This member joins the front and rear cross tubes on the right of a farm drone's frame and carries cables between them.

Datum: u runs aft along the member from the front cross tube's axis; w is up, from mid-height.
- Cross tubes: 60 mm deep, axes at u = 0 and 605. Their faces lean 12° (front) and 16.5° (rear) from square, tops aft.
- Outer face bears on corner castings 190 mm from the aircraft's centreline. A hopper side lies at 160 mm.
- M5 through bolts: u = 50, 86, 122, 405 and 550 at w = ±18; also (487, 18) and (481, −18).
- Load cell on top: M5 at u = 268 and 300; its lead enters at 224.
- Antenna outside: M5 at (166, 19) and (160, −19), 14.6 mm bush at (163, 0).
- Loads: 125 N m bending from the arms, or 620 N on the load cell at u = 344.
- Outdoors, fertiliser. 20,000 a year.

The room between hopper and corner castings is 30 mm wide, so the depth has to give the strength. I take a 26 × 60 mm box with 2 mm walls in 6061-T6. It leaves 4 mm to the hopper and is 22 × 56 mm inside. The sleeves on the through bolts cross that room, so the cables have 22 × 27 mm between the two rows.

Its section modulus is about 4,570 mm³, so 125 N m gives 27 MPa. The 14 mm lead hole on top cuts the modulus to about 3,390 mm³, which gives 37 MPa there and up to three times that, 110 MPa, at the hole's edge. 6061-T6 yields at 240 MPa, so the tube holds. The load cell's force bends the tube less, by at most 620 N × 344 × 305 / 605 mm = 108 N m, at its bolt at u = 300.

26 × 60 mm is no stock size, so the profile is extruded through a die of its own, which 20,000 a year pay for. The tube is sawn from it and mitred at 12° and 16.5°, 0.5 mm clear of each cross tube. The rest is drilling in a jig. Through bolts would crush thin walls, so the inner wall has 8 mm holes for press-in sleeves that bear on the outer wall, which is drilled 5.5 mm. The load cell and antenna get 7 mm holes for rivet nuts, because nobody can reach a nut inside. The tube is painted after drilling, since fertiliser eats bare aluminium, and fastest round stainless rivet nuts.

The part in OpenSCAD (millimetres):

```openscad
// Right side tube.

$fn = 96;

CLEAR_5 = 5.5;
FRAME_SLOPE = 10.5;
FRONT_X = -315;
REAR_X = 280;
HINGE_LEAN_FRONT = 1.5;
HINGE_LEAN_REAR = 6;
CROSS_W = 60;
RAIL_W = 26;
RAIL_H = 60;
RAIL_WALL = 2;
RAIL_R = 4;
RAIL_GAP = 0.5;
CRUSH_D = 8;  // sleeves on the through bolts
RIVET_NUT_HOLE = 7;
CELL_LEAD_U = 224;
CELL_LEAD_HOLE = 14;
RAIL_SPAN = (REAR_X - FRONT_X) / cos(FRAME_SLOPE);
TAIL_BOLTS_FRONT = [50, 86, 122];
TAIL_BOLTS_REAR = [55, 200];
TAIL_ROW = 18;
CELL_U = 300;
CELL_HOLES_SIDE = [0, -32];
BATTERY_X = 161;
AERIAL_U = 163;
AERIAL_SCREWS = [-19, 19];
AERIAL_HOLE = 15;
eps = 1;

// Positions on the side of the tube are [distance along it, height from its axis].
function upright(u, h) = [u + h * sin(FRAME_SLOPE), h * cos(FRAME_SLOPE)];

// The bolts through a corner's tail and the side tube, on the centre plane.
RAIL_BOLTS = [
    for (row = [-TAIL_ROW, TAIL_ROW]) each [
        for (u = TAIL_BOLTS_FRONT) [u, row],
        for (u = TAIL_BOLTS_REAR) [RAIL_SPAN - u, row]
    ]
];
GUIDE_BOLTS = [
    for (row = [-TAIL_ROW, TAIL_ROW])
        upright((BATTERY_X - FRONT_X) / cos(FRAME_SLOPE), row)
];

// Where the side tube's axis is cut, and the mitre there.
FRONT_MITRE = FRAME_SLOPE + HINGE_LEAN_FRONT;
REAR_MITRE = FRAME_SLOPE + HINGE_LEAN_REAR;
FRONT_CUT = (CROSS_W / 2 + RAIL_GAP) / cos(FRONT_MITRE);
REAR_CUT = RAIL_SPAN - (CROSS_W / 2 + RAIL_GAP) / cos(REAR_MITRE);

module rounded_rectangle(w, h, r) {
    offset(r = r)
        square([w - 2 * r, h - 2 * r], center = true);
}

// A drill through one wall, starting at the wall's outer face.
module wall_drill(d) {
    translate([0, 0, -eps])
        cylinder(d = d, h = RAIL_WALL + 2 * eps);
}

module outer_hole(p, d) {
    translate([p[0], RAIL_W / 2, p[1]])
        rotate([90, 0, 0])
            wall_drill(d);
}

module inner_hole(p, d) {
    translate([p[0], -RAIL_W / 2, p[1]])
        rotate([-90, 0, 0])
            wall_drill(d);
}

module top_hole(u, d) {
    translate([u, 0, RAIL_H / 2])
        rotate([180, 0, 0])
            wall_drill(d);
}

module side_tube_bores() {
    for (p = concat(RAIL_BOLTS, GUIDE_BOLTS)) {
        outer_hole(p, CLEAR_5);
        inner_hole(p, CRUSH_D);
    }
    for (h = AERIAL_SCREWS)
        outer_hole(upright(AERIAL_U, h), RIVET_NUT_HOLE);
    outer_hole([AERIAL_U, 0], AERIAL_HOLE);
    for (x = CELL_HOLES_SIDE)
        top_hole(CELL_U + x, RIVET_NUT_HOLE);
    top_hole(CELL_LEAD_U, CELL_LEAD_HOLE);
}

module mitred_ends() {
    rotate([90, 0, 0])
        linear_extrude(height = 2 * RAIL_W, center = true)
            polygon([
                [FRONT_CUT + RAIL_H * tan(FRONT_MITRE), RAIL_H],
                [FRONT_CUT - RAIL_H * tan(FRONT_MITRE), -RAIL_H],
                [REAR_CUT - RAIL_H * tan(REAR_MITRE), -RAIL_H],
                [REAR_CUT + RAIL_H * tan(REAR_MITRE), RAIL_H]
            ]);
}

module right_side_tube() {
    difference() {
        intersection() {
            rotate([90, 0, 90])
                linear_extrude(height = RAIL_SPAN)
                    difference() {
                        rounded_rectangle(RAIL_W, RAIL_H, RAIL_R);
                        rounded_rectangle(RAIL_W - 2 * RAIL_WALL, RAIL_H - 2 * RAIL_WALL, RAIL_R - RAIL_WALL);
                    }
            mitred_ends();
        }
        side_tube_bores();
    }
}

right_side_tube();
```
